Pairs of parallel plates on a field rover must not be pulled together when the bolt through them is tightened.

- In the stern linkage, two 6 mm cheek plates stand 25 mm apart.
- In the towing hitch, two ears stand 25.2 mm apart.
- The same piece should serve both places. An M6 bolt passes through it and clamps with about 9 kN.
- Outdoors, in dust. Sixteen a year.

One length has to suit both gaps, so it is 25 mm: exact between the cheeks, and 0.2 mm short in the hitch, where the ears close that much as the bolt is drawn up.

The bore is 6.6 mm, a normal clearance for M6. With 14 mm outside and 0.5 mm chamfers, each end face has 98 mm² left. The 9 kN clamp then presses with 92 MPa, well within what 6061-T6 bears, so steel would only add weight. It is turned from bar, parted off, faced to length and anodised.

The part in CadQuery (millimetres):

```python
"""Spacer."""

import cadquery as cq

CLEAR = {3: 3.4, 4: 4.5, 5: 5.5, 6: 6.6, 8: 9, 10: 11, 12: 13.5}
CORE_T = 25

result = (
    cq.Workplane("XY")
    .circle(14 / 2)
    .extrude(CORE_T)
    .edges("%CIRCLE")
    .chamfer(0.5)
    .faces(">Z")
    .workplane()
    .hole(CLEAR[6])
)
```
